Each flank of a robot's forearm needs a cover near the wrist, over a belt drive on one side and a turn of cable on the other; the same part should fit both. Heights are from the forearm's flat side and lengths from the wrist axis: a flange of 27.5 mm radius stands 6 mm high round the axis, a 26.4 mm pulley on the axis reaches 23.4 mm, and a motor plate 32 mm long and 48 mm wide, with corners of 13 mm radius, is centred 71.8 mm towards the elbow. Posts with M3 threads end 20 mm up, 19 mm ahead of the axis and 94 mm behind it. The forearm's rounded end has a 33 mm radius. Staff may touch the cover, and the motor beneath gets warm. Yearly need: 2,000.

An oval that is symmetrical about its long axis fits either flank, so one mould makes both covers. At 2,000 a year ABS moulding is worth its tool, and the shape needs no slide.

The outline has 30.5 mm radius at the wrist and 28 mm at the motor, which clears the flange by about 1 mm and stays inside the forearm's edge. Walls are 2 mm with 1.5° of draft. The cover stands 26 mm high, leaving 0.6 mm above the pulley.

Two wells reach down to the posts and sink the screw heads below the surface. The front one passes the pulley with 1 mm to spare. A notch in the rim, about 14 mm long and 5 mm high, lets warm air out; the gate sits there too, so its trimmed mark stays off the seating face.

The part in CadQuery (millimetres):

```python
"""Side cover.

x = 0 is the wrist axis (the pitch axis), with the elbow towards -x.
z = 0 is the forearm's middle plane, 34 mm below the flat side on which the rim lies.
"""

import math
import cadquery as cq

DRAFT = 1.5
SLOPE = math.tan(math.radians(DRAFT))
SHUT_OFF = 3  # lean of an opening in which the halves of a die or mould shut on each other


def polar(r, angle):
    return r * math.cos(math.radians(angle)), r * math.sin(math.radians(angle))


SIDE_COVER_SCREWS = [(-94, 0), (19, 0)]  # from the pitch axis
FORE_Y = 34
SIDE_COVER_Y, SIDE_COVER_T, SIDE_COVER_R, SIDE_COVER_SEAT, SIDE_COVER_VENT = 60, 2, (28, 30.5), 54, (-13, 14, 5)  # vent: x, length, height


def oval(x0, r0, x1, r1, z):
    """Two circles on the x axis and their common tangents."""
    a = 90 - math.degrees(math.asin((r0 - r1) / (x1 - x0)))
    (u0, v0), (u1, v1) = polar(r0, a), polar(r1, a)
    return (
        cq.Workplane("XY", origin=(0, 0, z))
        .moveTo(x0 + u0, v0)
        .threePointArc((x0 - r0, 0), (x0 + u0, -v0))
        .lineTo(x1 + u1, -v1)
        .threePointArc((x1 + r1, 0), (x1 + u1, v1))
        .close()
    )


def screw_well(cover, x, seat, t, top, head, hole):
    """Adds a sunk seat for a screw's head to a moulded cover."""
    boss = cq.Solid.makeCone(head / 2 + t - 0.5, head / 2 + t - 0.2, top - seat - t / 2, cq.Vector(x, 0, seat))
    shank = cq.Solid.makeCone(hole / 2, hole / 2 + 0.05, t, cq.Vector(x, 0, seat))
    recess = cq.Solid.makeCone(head / 2, head / 2 + 0.2, top - seat - t, cq.Vector(x, 0, seat + t))
    return cover.union(cq.Workplane(obj=boss)).cut(cq.Workplane(obj=shank)).cut(cq.Workplane(obj=recess))


def side_cover_form(inset):
    less = inset - bool(inset) * SLOPE
    z0 = FORE_Y - bool(inset)
    return (
        oval(-74, SIDE_COVER_R[0] - less, 0, SIDE_COVER_R[1] - less, z0)
        .extrude(SIDE_COVER_Y - inset - z0, taper=DRAFT)
        .faces(">Z")
        .edges()
        .fillet(4 - inset)
    )


def side_cover_vent(reach=6):
    """The notch in the rim, carried on so far outside the wall."""
    x, length, height = SIDE_COVER_VENT
    inner, outer = SIDE_COVER_R[1] - 3 * SIDE_COVER_T, SIDE_COVER_R[1] + reach
    return (
        cq.Workplane("XY", origin=(x, (outer + inner) / 2, FORE_Y - 1))
        .placeSketch(cq.Sketch().rect(length, outer - inner).vertices().fillet(1))
        .extrude(height + 1, taper=SHUT_OFF)
    )


cover = side_cover_form(0).cut(side_cover_form(SIDE_COVER_T))
for screw_x, _ in SIDE_COVER_SCREWS:
    cover = screw_well(cover, screw_x, SIDE_COVER_SEAT, SIDE_COVER_T, SIDE_COVER_Y, 6.2, 3.4)
cover = cover.cut(side_cover_vent())

result = cover
```
